Design the hinged board of a table leaf. The leaf is 27 mm thick, 491 mm wide and bounded by one arc of 1,002 mm radius, which would meet the hinged edge at x = ±862.

Datum: the middle of the hinged edge, y running into the leaf.

- The next board joins at y = 68, on 8 × 40 mm dowels at x = 0 and ±680, half in each board.
- Three steel hinge flaps, 25 mm wide, lie on the underside at x = 0 and ±760 and reach y = 35. Each takes 3.5 × 25 mm screws at y = 10.3 on its centreline and at y = 28.3, 7.5 mm to either side. The flaps are 3 mm thick.
- Raised, the edge faces the fixed top across a 1.2 mm gap.

One hinge may have to carry 400 N. The leaf is lifted by hand daily. Quantity: 240 a year.

Because the leaf is lifted every day, the board is pine, with the grain along the hinge line. At 68 mm wide it carries the hinge flaps whole, clear of the first glue joint.

The hinge screws reach 22 mm into the wood. Their pilots are 2.1 mm in diameter and 23 mm deep, so 4 mm remains under the table face.

The hinged edge is square, with a 1 mm chamfer above and below, because it closes on another square edge. The arc would run out to a thin point at each end of this edge, so the tips are cut flat at x = ±860.

The board is sawn, then routed to the arc with a 6 mm round on the face and 3 mm below. The dowel holes are 21 mm deep at mid-thickness, which leaves 1 mm spare beyond half a dowel.

The model, in OpenSCAD:

```openscad
// Leaf board A.

$fn = 96;

BOARD = 27;
SEAM_LENGTH = 1724;
SEAM_GAP = 1.2;
LEAF_BOARDS = [68, 132, 164, 127];  // widths, from the hinge outward
FACE_ROUND = 6;  // the rim is rounded more on the table face than below
EDGE_ROUND = 3;
EASE = 1;
BLUNT = 2;  // a leaf's tips are blunted by a flat instead of a round
DOWEL_D = 8;
DOWEL_LENGTH = 40;  // half in each board of a joint
DOWEL_PITCH = 680;
END_ROOM = 1;
HINGES = [-760, 0, 760];
HINGE_INSET = 1.5;
FLAP_HOLES = [[0, 13], [-7.5, 31], [7.5, 31]];
HINGE_SCREW = [3.5, 25, 2.1];
PILOT_DEPTH = 23;
LEAF_WIDTH = LEAF_BOARDS * [1, 1, 1, 1];
LEAF_R = (pow(SEAM_LENGTH, 2) / 4 + pow(LEAF_WIDTH, 2)) / (2 * LEAF_WIDTH);
LEAF_TIP = SEAM_LENGTH / 2 - BLUNT;
LEAF_EDGE = HINGE_INSET + SEAM_GAP;  // from the hinge pin
LEAF_PILOTS = [for (h = HINGES, p = FLAP_HOLES) [h + p[0], LEAF_EDGE - p[1]]];
LEAF_DOWELS = [-DOWEL_PITCH, 0, DOWEL_PITCH];
DOWEL_DEPTH = DOWEL_LENGTH / 2 + END_ROOM;

RIM_ARC = [53, 61];  // degrees from -y, the stretch of the rim that crosses a board end
RIM_WASTE = 45;      // reach of the rim cutter beyond the rim
eps = 0.01;

function arc(center, r, start) =
    [for (i = [0:24]) center + r * [cos(start + i * 90 / 24), sin(start + i * 90 / 24)]];

// Section of a board between y = -near and -far; the edge at -near meets the other panel.
module strip(near, far) {
    polygon([
        [-far, 0],
        [-near - EASE, 0],
        [-near, EASE],
        [-near, BOARD - EASE],
        [-near - EASE, BOARD],
        [-far, BOARD]
    ]);
}

// Cutter that leaves the table's edge profile on the rim at the +x end of a board.
module rim_cutter(radius) {
    rotate([0, 0, RIM_ARC[0] - 90])
        rotate_extrude(angle = RIM_ARC[1] - RIM_ARC[0], $fn = 1440)
            polygon(concat(
                [[radius + RIM_WASTE, -eps], [radius - EDGE_ROUND, -eps]],
                arc([radius - EDGE_ROUND, EDGE_ROUND], EDGE_ROUND, -90),
                arc([radius - FACE_ROUND, BOARD - FACE_ROUND], FACE_ROUND, 0),
                [[radius - FACE_ROUND, BOARD + eps], [radius + RIM_WASTE, BOARD + eps]]
            ));
}

// The board at the hinged edge of a leaf: here the leaf runs toward -y, the brief's +y,
// and its underside is at z = 0.
module leaf_board() {
    width = LEAF_BOARDS[0];
    difference() {
        rotate([90, 0, 90])
            linear_extrude(height = 2 * LEAF_TIP, center = true)
                strip(0, width);

        for (side = [0, 1])
            mirror([side, 0, 0])
                translate([0, LEAF_R - LEAF_WIDTH, 0])
                    rim_cutter(LEAF_R);

        // dowel holes
        for (x = LEAF_DOWELS)
            translate([x, -width - eps, BOARD / 2])
                rotate([-90, 0, 0])
                    cylinder(d = DOWEL_D, h = DOWEL_DEPTH + eps);

        // pilots
        for (p = LEAF_PILOTS)
            translate([p[0], p[1], -eps])
                cylinder(d = HINGE_SCREW[2], h = PILOT_DEPTH + eps);
    }
}

leaf_board();
```
